Towers under a microscope platform must change height in 50 mm steps to suit different microscopes. This piece is one step of a column.

Requirements:
- It adds 50 mm, equal within 0.02 mm from piece to piece, because four towers share one rigid deck.
- Columns stand at the corners of a 50 mm square, with at least 20 mm free between neighbours for a bolt and a tool.
- An M6 x 25 stud joins it to the piece below. Above comes another such stud, or an M6 screw that enters by 15 mm.
- It must be possible to tighten it on its stud without marking the outside.
- Four columns, 200 mm tall and held square at both ends, may bend 0.05 mm at most under 250 N sideways. One joint may see 380 N of tension.
- Saline drips and ethanol.
- 3,200 a year.

Stiffness sets the diameter. Four 25 mm aluminium columns bend 250 x 200³ / (48 x 69,000 x 19,200) = 0.03 mm; at 20 mm they would bend 0.08 mm. With 25 mm posts on a 50 mm square, 25 mm stays free between them.

Both ends are tapped M6, 19 mm deep. That takes the 15 mm screw, and a stud run right home still stands 6 mm proud for the next piece. The two threads leave 12 mm of solid metal in the middle. A 5 mm cross hole goes through there for a tommy bar, 3.5 mm clear of each thread, so no pliers touch the surface.

The post is turned from 6061-T6 bar. Both ends are faced to hold the length to 0.02 mm, with 0.3 mm chamfers round the outside so that no burr there lifts a joint. Both tapped holes have a countersink 6.6 mm across. At a sharp mouth the tap can raise a burr on the seating face, and a burr of only 0.02 mm would use up the whole tolerance on length. Anodising protects it from saline.

CAD program (build123d, mm):

```python
"""Short post."""

from build123d import *

M6 = 6
POST_D, POST_EDGE, CROSS_D = 25, 0.3, 5
SHORT_L = 50
POST_TAP = 19
LOW, HIGH = (Align.CENTER, Align.CENTER, Align.MIN), (Align.CENTER, Align.CENTER, Align.MAX)


def on(z, points):
    return [Pos(x, y, z) for x, y in points]


def under(z, points):
    return [Pos(x, y, z) * Rot(180, 0, 0) for x, y in points]


def beside(y, points, way):
    """Places (x, z) on an upright face at y, which looks along way * Y."""
    return [Pos(x, y, z) * Rot(-90 * way, 0, 0) for x, z in points]


def bore(d, deep):
    """A hole that goes in from each of the current places."""
    Cylinder(d / 2, deep, align=HIGH, mode=Mode.SUBTRACT)


length = SHORT_L

with BuildPart() as spacer:
    Cylinder(POST_D / 2, length, align=LOW)
    with Locations(*on(length, [(0, 0)]), *under(0, [(0, 0)])):
        bore(M6, POST_TAP)
    levels = spacer.edges().group_by(Axis.Z)
    chamfer(levels[0] + levels[-1], POST_EDGE)  # rims and tapped mouths, so that no burr lifts a joint
    with Locations(*beside(POST_D / 2, [(0, length / 2)], 1)):  # takes a tommy bar
        bore(CROSS_D, POST_D)

result = spacer.part
```
